One wall of an eight-sided drone hub carries the red button that makes all drives dead. Fifty are needed a year. Datum: the middle of the bay, x along the wall, y up.
- Two posts behind it, at x ±48, each with M3 threads at y ±14.
- It covers the edge of the floor plate, whose underside is at y −32.9, and ends under the deck at y +31.
- The flat face of the hub is 148 mm long.
- The button sits at the datum. It needs a 22.3 mm round hole, has a 40 mm cap outside and is held by a nut inside.
- A hard press is 50 N. Outdoor use, with rain and dust.

A flat panel is enough, so I laser-cut it from 5052-H32 sheet, which stands up well outdoors, and anodise it. It is 146 mm long, which leaves 1 mm at each end of the face, and 63.9 mm high, to fill the space from the floor's underside to the deck.

The press settles the thickness. Between posts 96 mm apart, 50 N makes at most 1.2 N m. Beside the button's hole 41.6 mm of width is left; at 1.21 mm thick that gives about 118 MPa, below the sheet's yield of about 160 MPa. Annealed 5052 yields under 100 MPa and won't do. Four 3.4 mm holes take the M3 screws, and the corners are rounded by 1 mm.

CAD program (FreeCAD, mm):

```python
"""Switch panel."""

import FreeCAD as App
import Part
from FreeCAD import Vector

ARM_Z = 557
CLEAR = {2.5: 2.9, 3: 3.4, 4: 4.5, 5: 5.5}  # clearance holes
BAY_H = 62
PLATE_T, PANEL_T = 1.9, 1.21
FLOOR_Z, CEILING_Z = ARM_Z - BAY_H / 2, ARM_Z + BAY_H / 2
BELLY_Z = FLOOR_Z - PLATE_T
PANEL_L = 146
POST_Y = 48
POST_HOLE_Z = 14
SWITCH_HOLE = 22.3


def panel_blank():
    height = CEILING_Z - BELLY_Z
    blank = Part.makeBox(PANEL_L, height, PANEL_T,
                         Vector(-PANEL_L / 2, -PLATE_T / 2 - height / 2, 0))
    corners = [e for e in blank.Edges if abs(e.CenterOfMass.z - PANEL_T / 2) < 1e-4]
    blank = blank.makeFillet(1, corners)
    holes = [Part.makeCylinder(CLEAR[3] / 2, PANEL_T + 2, Vector(x, y, -1))
             for x in (-POST_Y, POST_Y)
             for y in (-POST_HOLE_Z, POST_HOLE_Z)]
    return blank.cut(holes)


panel = panel_blank()
panel = panel.cut(Part.makeCylinder(SWITCH_HOLE / 2, PANEL_T + 2, Vector(0, 0, -1)))

result = panel
Part.show(result)
```
